Design the drive gear and shaft of a truck hydraulic pump, of which 3,000 are built a year. Distances run rearward from the pump's mounting face. The take-off's SAE B socket (13 teeth, 16/32 pitch, 30 degrees) takes a shaft that ends at -41. A 32 mm lip seal runs from 28 to 36. Roller bearings of 35.03 bore lie from 60.5 to 90.5 and from 169 to 199, with 35.06 sealing rings behind them, and the rear bore ends at 208.5. Thrust plates with 36 bores face the gear at 96.5 and 163. The mating gear, 50.8 away, has ten teeth of module 5, 25 degrees, profile shift 0.1, and is 61 outside. At 200 bar the shaft takes 357 N m and a side load of 69 kN, in oil. The maker has no 16/32 spline cutter.

Teeth, journals and spline all need a hard skin over a tough core, so gear and shaft are one piece of 20MnCr5: forged, turned, hobbed, case-hardened and ground between centres.

The gear is 66.4 wide, which leaves 0.1 between the plates. The 34.99 journals run with 0.04 of play. Beside each gear face an undercut to 33, with 1.5 radii, lets the grinding wheel run out inside the plate's bore.

The shaft drops to 32 for the seal, and a short cone in front, starting at 29.6, opens the lip as the seal is pushed on. The spline is the weak point: on its 18.6 root circle 357 N m gives 16T/πd³ = 283 MPa of shear. Its gaps therefore run out gently, on a 15 radius, into a 19.2 neck, and the neck flares through an 8 radius toward the full shaft. The teeth need a 16/32, 30 degree spline hob, which the maker must buy: module 1.5, the nearest stock pitch, would make their base circle 16.9 instead of 17.9, and thinning can't mend flanks of the wrong curve. To leave the 15 radius, the hob must be 30 in diameter.

The full depth of the gaps ends at -7. If it ran on to -5.5, where the teeth have sunk to the neck, that hob would nick the front edge of the seal's cone, at 29.6, by 0.8, and the nicks could cut the lip; from -7 it clears the edge by 0.3. The socket loses no grip, as the teeth already fall away from -8.

The part in CadQuery (millimetres):

```python
"""Drive gear."""

from math import acos, cos, pi, radians, sin, tan
import cadquery as cq

MODULE, TEETH, PRESSURE_ANGLE, SHIFT, BACKLASH, GEAR_W = 5, 10, 25, 0.1, 0.15, 66.4
GEAR_D = MODULE * (TEETH + 2 + 2 * SHIFT)
JOURNAL_D = 34.99
JOURNAL_L = 43
UNDERCUT_D = 33
UNDERCUT_W = 4
UNDERCUT_R = 1.5
SHAFT_D, SHAFT_STEP = 32, (44, 48)  # the shaft seal's seat, and the cone from it up to the journal
SPLINE_TEETH, SPLINE_MODULE, SPLINE_ANGLE, SPLINE_BACKLASH = 13, 25.4 / 16, 30, 0.06  # SAE B spline, ANSI B92.1 16/32 pitch, side fit
SPLINE_D, SPLINE_ROOT, SPLINE_L, SHAFT_OUT = 22.2, 18.6, 34, 41  # the gaps keep their full depth over SPLINE_L; if longer, the hob would nick the seal's cone
SPLINE_NECK, RUN_OUT_R = 19.2, 15  # the teeth end in a ramp, and the gaps run out in a neck that stands above their roots
SPLINE_END = [(SPLINE_D / 2, SPLINE_L - SHAFT_OUT - 1), (SPLINE_NECK / 2, SPLINE_L - SHAFT_OUT + 1.5)]
FLARE = [(SPLINE_NECK / 2, -2.5), (14.8, 5), (SHAFT_D / 2, 7)]
FLARE_R, CENTRE_D = 8, 8
PLATE_T = 9.5
END_PLAY = 0.1
COVER_L = 87
GEAR_Z = COVER_L + PLATE_T + END_PLAY / 2


def rod(d, start, end):
    return cq.Workplane("XY", origin=(0, 0, start)).circle(d / 2).extrude(end - start)


def tooth_gap(module, teeth, angle, root_d, tip_d, backlash, shift=0):
    """The gap between two involute teeth, along X."""
    pitch_r, alpha = module * teeth / 2, radians(angle)
    base_r, tip_r = pitch_r * cos(alpha), tip_d / 2 + 0.3
    first = max(base_r, root_d / 2)
    flank = []
    for k in range(8):
        r = first + (tip_r - first) * (k / 7) ** 1.5
        roll = acos(base_r / r)
        half = (pi / 2 - 2 * shift * tan(alpha)) / teeth + backlash / 2 / pitch_r - (tan(alpha) - alpha) + tan(roll) - roll
        flank.append(cq.Vector(r * cos(half), r * sin(half), 0))
    top = flank[-1].y
    side = [cq.Edge.makeLine(cq.Vector(tip_r, top, 0), flank[-1]), cq.Edge.makeSpline(flank)]
    foot = flank[0]
    if first > root_d / 2:
        foot = cq.Vector(root_d / 2 * cos(radians(2)), root_d / 2 * sin(radians(2)), 0)
        side.append(cq.Edge.makeTangentArc(flank[0], flank[0] * -1, foot))
    root = cq.Edge.makeThreePointArc(foot, cq.Vector(root_d / 2, 0, 0), cq.Vector(foot.x, -foot.y, 0))
    tip = cq.Edge.makeLine(cq.Vector(tip_r, -top, 0), cq.Vector(tip_r, top, 0))
    return cq.Wire.assembleEdges([tip, *side, root, *[e.mirror("XZ") for e in reversed(side)]])


def gear_shaft(front):
    """A gear with its journals; Z = 0 is the gear's front face."""
    rear, gap = GEAR_W + JOURNAL_L, tooth_gap(MODULE, TEETH, PRESSURE_ANGLE, GEAR_D - 4.5 * MODULE, GEAR_D, BACKLASH, SHIFT)
    cut = cq.Workplane(obj=gap).toPending().extrude(GEAR_W).val()
    gear = rod(GEAR_D, 0, GEAR_W).cut(
        cq.Workplane("XY").polarArray(0, 180 / TEETH, 360, TEETH).eachpoint(lambda loc: cut.moved(loc))
    )
    undercut = cq.Sketch().rect(UNDERCUT_W, UNDERCUT_W).vertices().fillet(UNDERCUT_R).reset()
    for face, way, end in ((0, -1, front), (GEAR_W, 1, rear)):
        place = cq.Location((UNDERCUT_D / 2 + UNDERCUT_W / 2, face + way * UNDERCUT_W / 2, 0))
        gear = gear.union(rod(JOURNAL_D, face, end)).cut(
            cq.Workplane("XZ").placeSketch(undercut.moved(place)).revolve(360, (0, 0, 0), (0, 1, 0))
        )
    return gear.faces(">Z").edges().chamfer(1).cut(centre_hole(rear, -1))


def centre_hole(z, way):
    return (
        cq.Workplane("XZ")
        .polyline([(0, z), (CENTRE_D / 2, z), (0, z + way * CENTRE_D / 2 / tan(radians(30)))])
        .close()
        .revolve(360, (0, 0, 0), (0, 1, 0))
    )


gap = tooth_gap(SPLINE_MODULE, SPLINE_TEETH, SPLINE_ANGLE, SPLINE_ROOT, SPLINE_D, SPLINE_BACKLASH)
run_out_x = SPLINE_ROOT / 2 + RUN_OUT_R
cut = (
    cq.Workplane(obj=gap).toPending().extrude(-SPLINE_L)
    .union(cq.Workplane(obj=gap).toPending().revolve(15, (run_out_x, 0, 0), (run_out_x, 1, 0)))
    .translate((0, 0, SPLINE_L - SHAFT_OUT))
    .val()
)
shaft = (
    cq.Workplane("XZ")
    .polyline([FLARE[1], FLARE[2], (SHAFT_D / 2, SHAFT_STEP[0]), (JOURNAL_D / 2, SHAFT_STEP[1]), (0, SHAFT_STEP[1]),
               (0, -SHAFT_OUT), (SPLINE_D / 2 - 1, -SHAFT_OUT), (SPLINE_D / 2, 1 - SHAFT_OUT), *SPLINE_END, FLARE[0]])
    .radiusArc(FLARE[1], FLARE_R)
    .close()
    .revolve(360, (0, 0, 0), (0, 1, 0))
)
result = (
    gear_shaft(SHAFT_STEP[1] - GEAR_Z)
    .translate((0, 0, GEAR_Z))
    .union(shaft)
    .cut(centre_hole(-SHAFT_OUT, 1))
    .cut(cq.Workplane("XY").polarArray(0, 0, 360, SPLINE_TEETH).eachpoint(lambda loc: cut.moved(loc)))
)
```
